Screw for a machine vise: it turns in a sleeve on the sliding jaw and travels with it. Datum: the jaw's rear face at z = 0, z toward the handle.

- Nut, fixed in the bed: Tr18 × 4 right hand, 30 mm long. Seen from the jaw it lies from z = -63 to -33 when closed and from -139 to -109 when fully open. The jaw's front wall is at -140.
- Sleeve: 20 mm bore from 0 to 21, then a 27 mm counterbore to 31. A bronze washer, bore 21, fills 21 to 23 and takes the thrust.
- Collar, 20 mm bore, held by a 6 mm cross pin at z = -7.4. Collar, washer and sleeve all go on from the thread's end.
- Handle: 14 mm square socket, 24 long, from z = 54. It slips on and off by hand.

Torque is 23 N m and the pull 7.4 kN. Greased, with some coolant. 1,500 a year.

Collar, washer and sleeve slide on from the thread's end, so the diameters grow up to the shoulder: thread 18, journal 19.95, shoulder 26.5 mm. That suits turning from C45 bar.

The thread runs from z = -138 to -23, so it fills the nut when closed and all but its first millimetres when fully open. Behind it is a run-out groove 13 mm across and 8 long, the weakest section. There 7.4 kN gives 56 MPa of tension. Even if the full 23 N m acted there too, with 53 MPa of shear, the combined stress would be about 108 MPa, low for C45.

The shoulder is 8 mm long and bears on the bronze washer from z = 23. The shank beyond is 18 mm. It ends in a milled square of 13.85 mm, which leaves the handle 0.15 mm of play, with a 1.5 mm lead-in. The steps at the square's root stop the handle at z = 54. A 6 mm cross hole through the journal takes the collar's pin.

The part in OpenSCAD (millimetres):

```openscad
// Lead screw. Along z, from the jaw's rear face.

$fn = 96;

PLAY = 0.05;
SQUARE_PLAY = 0.15;
THREAD_D = 18;
THREAD_FROM = -138;
THREAD_TO = -23;
RELIEF_D = 13;
RELIEF_L = 8;
JOURNAL_D = 20;
SHOULDER_D = 26.5;
SHOULDER_L = 8;
SHANK_D = 18;
SHANK_END = 54;
SQUARE = 14;
LEAD_IN = 1.5;  // chamfer at the square's end
COLLAR_L = 14;
PIN_D = 6;
END_PLAY = 0.4;
SLEEVE_L = 31;
HUB_L = 24;
SHOULDER_X = SLEEVE_L - SHOULDER_L;
PIN_X = -END_PLAY - COLLAR_L / 2;
SHANK_FILLET = 0.8;
eps = 0.01;

end = SHANK_END + HUB_L;
r = THREAD_D / 2;

module turned() {
    rotate_extrude()
        polygon(concat(
            [
                [0, THREAD_FROM],
                [r - 2.5, THREAD_FROM],
                [r, THREAD_FROM + 2.5],
                [r, THREAD_TO],
                [RELIEF_D / 2, THREAD_TO],
                [RELIEF_D / 2, THREAD_TO + RELIEF_L],
                [(JOURNAL_D - PLAY) / 2, THREAD_TO + RELIEF_L],
                [(JOURNAL_D - PLAY) / 2, SHOULDER_X],
                [SHOULDER_D / 2, SHOULDER_X],
                [SHOULDER_D / 2, SLEEVE_L]
            ],
            // fillet between shoulder and shank
            [for (i = [0 : 12]) let (a = 270 - 90 * i / 12)
                [SHANK_D / 2 + SHANK_FILLET * (1 + cos(a)),
                 SLEEVE_L + SHANK_FILLET * (1 + sin(a))]],
            [
                [SHANK_D / 2, end - 1],
                [SHANK_D / 2 - 1, end],
                [0, end]
            ]
        ));
}

module centred_square(side, height) {
    translate([-side / 2, -side / 2, 0])
        cube([side, side, height]);
}

// Leaves the shank round up to SHANK_END and square beyond it.
module square_envelope() {
    side = SQUARE - SQUARE_PLAY;
    translate([0, 0, SHANK_END - eps])
        hull() {
            centred_square(side, HUB_L - LEAD_IN + eps);
            centred_square(side - 2 * LEAD_IN, HUB_L + eps);
        }
    translate([0, 0, THREAD_FROM - 1])
        cylinder(r = SHOULDER_D, h = SHANK_END - THREAD_FROM + 1);
}

difference() {
    intersection() {
        turned();
        square_envelope();
    }
    translate([0, 0, PIN_X])
        rotate([0, 90, 0])
            cylinder(d = PIN_D, h = 2 * SHOULDER_D, center = true);
}
```
